A swinging wheel carrier on each side of the robot strikes a stop pin that stands outside the chassis wall. The wall is only 2.3 mm thick, so we need a piece inside it that takes the blow into the cross member. Take the carrier's pivot axis as datum.

The cross member is a 35 mm square bar centred on the axis, with four M5 threads on a 25 mm square in its end. This piece sits between that end and the wall; the M5 screws come through from outside. A 20 mm shaft passes through on the axis, and an O-ring of 1.5 mm cord round it has to seal against the wall. The pin stands 50 mm behind the axis and is held by an M6 screw from inside. It takes up to 1.9 kN vertically, 15 mm outside the wall. The chassis floor lies 35.7 mm below the axis. 1,000 a year.

The blow runs parallel to the wall, so a flat bar on edge suits it. I saw it from 35 × 6 mm aluminium 6061-T6, as wide as the cross member, and drill it in a jig. It is 82.5 mm long, which leaves 15 mm beyond the pin's screw.

The weakest section runs through the two M5 holes nearest the pin. There the moment is 1.9 kN × 37.5 mm = 71 Nm on about 626 mm³, or 114 MPa, against a yield of about 275. The blow also twists the plate: 1.9 kN × 20 mm = 38 Nm, about 100 MPa in shear before the wall helps.

The shaft's hole is 20.5 mm, so the shaft locates in the cross member and not here. On the wall side it has a 90 degree countersink to 24 mm. The O-ring lies in that and is crushed between plate, wall and shaft.

CAD program (OpenSCAD, mm):

```openscad
// Stop plate.

$fn = 96;

BOGIE_STOP = [50, 0];  // radius, degrees
STOP_PLATE_T = 6;
STOP_PLATE_END = 15;
STUB_COUNTERSINK = 24;
PIVOT_D = 20;
BAR = 35;  // cross members: a square extrusion with a bore and four screw ports
BAR_PORT = 12.5;
CLEAR_M5 = 5.5;
CLEAR_M6 = 6.6;
STOP_PLATE_BORE = PIVOT_D + 0.5;
eps = 0.01;

module stop_plate_holes() {
    rotate(BOGIE_STOP[1])
        translate([BOGIE_STOP[0], 0])
            circle(d = CLEAR_M6);
    for (x = [-BAR_PORT, BAR_PORT], y = [-BAR_PORT, BAR_PORT])
        translate([x, y])
            circle(d = CLEAR_M5);
    circle(d = STOP_PLATE_BORE);
}

// 90 degree cone, down to its tip
module countersink(d) {
    translate([0, 0, -d / 2])
        cylinder(h = d / 2 + eps, r1 = 0, r2 = d / 2 + eps);
}

difference() {
    linear_extrude(STOP_PLATE_T)
        difference() {
            translate([-BAR / 2, -BAR / 2])
                square([BAR / 2 + BOGIE_STOP[0] + STOP_PLATE_END, BAR]);
            stop_plate_holes();
        }
    // an O-ring is crushed between this countersink, the wall and the stub shaft
    translate([0, 0, STOP_PLATE_T])
        countersink(STUB_COUNTERSINK);
}
```
